This bracket hangs a flooded propeller motor from the port edge of an underwater vehicle's deck. The datum is the centre of the motor's foot. The shaft points aft and rises 3° toward the bow against the deck, whose underside is 3.4 mm above the datum. The foot is 26 mm across and has four M3 threads on two diagonals at 45°, 16 mm apart on the one that rises inboard and 19 mm on the other; its 4 mm lead passes forward, 10.5 mm inboard of the shaft. The shaft's end needs an 8 mm opening. The 4 mm deck has 3.4 mm holes 29 and 43 mm inboard and 7 mm forward. Under it the hull leaves a channel 17 mm deep and 17 mm wide. Beside the foot the deck ends 19 mm inboard of the shaft, and round the shaft the hull leaves an opening 31 mm across, which starts 9 mm forward of the foot. The propeller pushes 12 N, and a knock may put 50 N sideways on the motor, 25 mm aft of its foot. Two of this hand are needed a year.

The bracket turns a flat deck into a face tilted by 3°, and carries a knock at the end of a motor. Printed in PETG, the tilt costs nothing: the arm's top is cut parallel to the deck while the pad stays square to the shaft.

The pad is a 28 mm disc, 6 mm thick, so M3 × 10 screws reach 4 mm into the foot. Inboard of it the arm deepens to 14 mm fore and aft and is 16 mm high, which fills the channel with little to spare. Two brass inserts in its top take screws from above the deck.

The weakest section is where pad meets arm, 16 × 6 mm. The knock acts 28 mm from its middle: 50 × 28 / (16 × 6² / 6) = 15 MPa, about a third of PETG's strength. Thrust adds only 12 × 14 / 96 = 2 MPa.

It prints with the motor's face on the bed, so this bending runs along the layers and doesn't pull them apart.

The model, in build123d:

```python
"""Stern bracket. The origin is the centre of the motor's foot; x points inboard, y up and z aft along the shaft. Its arm lies under the deck and holds the motor at its tilt. The two sides aren't quite mirror images, as their motors are alike."""

import math
from build123d import *

SEAM_GAP = 0.8
RIM_Z = SEAM_GAP / 2
CLEAR = {2: 2.4, 2.5: 2.9, 3: 3.4, 4: 4.5}  # clearance holes, ISO 273
INSERT_L = {3: 5, 4: 6}
LEAD_IN = 0.5
MOTOR_LEAD = 4
STERN_X, STERN_Y, STERN_Z = -232, 113, -7  # the motor's foot in the vehicle: forward, to port and up
STERN_TILT = 3
MOTOR_D = 28
MOTOR_HOLES = [(r * math.cos(math.radians(a)), r * math.sin(math.radians(a))) for r, a in ((8, 45), (9.5, 135), (8, 225), (9.5, 315))]  # 16 x 19 motor foot, M3
MOTOR_LEAD_R = 10.5
PAD_T, PAD_OPENING = 6, 8  # under each motor
ARM_L, ARM_START, ARM_W, ARM_T, ARM_SCREWS = 49, 14, 14, 16, (29, 43)  # from the motor's axis inward
DECK_T = 4
DECK_UNDER = RIM_Z - DECK_T
BELOW = (Align.CENTER, Align.CENTER, Align.MAX)


def stern_plane(hand, along=0):
    """Square to a stern motor's shaft, so far aft of its foot; z points aft and x inboard."""
    tilt = math.radians(STERN_TILT)
    aft = Vector(-math.cos(tilt), 0, -math.sin(tilt))
    return Plane(Vector(STERN_X, hand * STERN_Y, STERN_Z) + aft * along, (0, -hand, 0), aft)


def motor_pad_holes():
    with BuildSketch() as holes:
        Circle(PAD_OPENING / 2)
        with Locations(*MOTOR_HOLES):
            Circle(CLEAR[3] / 2)
        with Locations((MOTOR_LEAD_R, 0)):
            Circle(MOTOR_LEAD / 2 + 0.3)
    return holes.sketch


hand = 1

deck = Plane(stern_plane(hand).location.inverse() * Pos(STERN_X + ARM_W / 2, hand * STERN_Y, DECK_UNDER))
with BuildPart() as bracket:
    with BuildSketch(Plane.XZ):
        Polygon((0, 0), (0, -PAD_T), (ARM_START, -PAD_T), (ARM_START, -ARM_W / 2), (ARM_START + ARM_W / 2, -ARM_W), (ARM_L, -ARM_W), (ARM_L, 0), align=None)
    extrude(amount=MOTOR_D / 2, both=True)
    split(bisect_by=deck, keep=Keep.BOTTOM)
    split(bisect_by=deck.offset(-ARM_T))
    Cylinder(MOTOR_D / 2, PAD_T, align=BELOW)
    extrude(motor_pad_holes(), amount=-PAD_T, mode=Mode.SUBTRACT)
    with Locations(*[Pos(r, 0, 0) * deck.location for r in ARM_SCREWS]):
        CounterSinkHole(2, 2 + LEAD_IN, INSERT_L[3] + 1.5, 90)  # for M3 inserts

result = bracket.part
```
